The wheel box of a small drive unit slides on four vertical posts and also rolls and nods on its springs. This part is the sliding guide on each post. It must hold the post sideways without ever jamming it.

It lives in a closed round chamber. From the chamber's floor as datum: bore 26 mm, ceiling at 8.5 mm, a 20 mm opening in the floor and a 19 mm one in the ceiling. An O-ring of 20 mm bore and 3.5 mm cord centres the guide in the chamber and should be squeezed by 10 to 20 %.

The post is chromed steel, 15.94 mm across. It slides 12 mm and leans up to 2 degrees any way. Side load is 300 N at peak, 600 N if two posts take it all. Grease is put in once. Yearly need: 1600.

With 0.06 mm of play, even a 5 mm land lets the post lean only 0.7 degrees before it binds. The guide must therefore lean with the post.

The ring is 25 mm across and 7.5 mm high, which leaves 0.5 mm all round and 1 mm in height. That lets it tilt about 2.3 degrees in the chamber. A groove at mid-height, 4.6 mm wide with a 20 mm floor, holds the O-ring; the 3 mm left to the chamber wall squeezes its cord by 14 %.

The bore is 16 mm over a 5 mm land, and opens to 17 mm toward both ends so that no edge scrapes the chrome. At 600 N the land sees 600 / (16 x 5) = 7.5 MPa, which is light for greased phosphor bronze on chrome.

It is turned from bar, grooved, parted off and faced.

The model, in build123d:

```python
"""Guide ring. Self-aligning: it floats and tilts on its O-ring, so the post bears on it sideways only, and the springs take pitch and roll"""

from build123d import *

LEAD_IN = 0.5
POST_D = 16
BUSH_FLANGE = (48, 34, 6)
BUSH_SPIGOT_L = 4
BUSH_BORE = 26
BUSH_LIP_T = 1.5
GUIDE_RING_LAND, GUIDE_FLOAT, GUIDE_END_FLOAT = 5, 0.5, 1  # room for the ring to float sideways, and to tilt 2 degrees with the post
GUIDE_RING_H = BUSH_SPIGOT_L + BUSH_FLANGE[2] - BUSH_LIP_T - GUIDE_END_FLOAT
CUSHION_BORE = 20
CUSHION_GROOVE_W = 4.6
GUIDE_RING_D, GUIDE_RING_MOUTH = BUSH_BORE - 2 * GUIDE_FLOAT, (GUIDE_RING_H - GUIDE_RING_LAND) / 2
GUIDE_RING_SECTION = [(POST_D + 2 * LEAD_IN, 0), (GUIDE_RING_D, 0, 0.3), (GUIDE_RING_D, GUIDE_RING_H, 0.3), (POST_D + 2 * LEAD_IN, GUIDE_RING_H),
                      (POST_D, GUIDE_RING_H - GUIDE_RING_MOUTH), (POST_D, GUIDE_RING_MOUTH)]
CUSHION_GROOVE_AT = (GUIDE_RING_H - CUSHION_GROOVE_W) / 2


def half_section(corners):
    """A sketch to revolve about Z."""
    with BuildSketch(Plane.XZ) as sketch:
        with BuildLine():
            Polyline(*[(d / 2, z) for d, z, *_ in corners], close=True)
        make_face()
        for d, z, size in (c for c in corners if len(c) == 3):
            corner = sketch.vertices().sort_by_distance((d / 2, z, 0))[0]
            if size > 0:
                chamfer(corner, size)
            else:
                fillet(corner, -size)
    return sketch.sketch


def groove(inner_d, outer_d, z, width, mode=Mode.SUBTRACT):
    revolve(half_section([(inner_d, z), (outer_d, z), (outer_d, z + width), (inner_d, z + width)]), Axis.Z, mode=mode)


with BuildPart() as ring:
    revolve(half_section(GUIDE_RING_SECTION), Axis.Z)
    groove(CUSHION_BORE, GUIDE_RING_D, CUSHION_GROOVE_AT, CUSHION_GROOVE_W)

result = ring.part
```
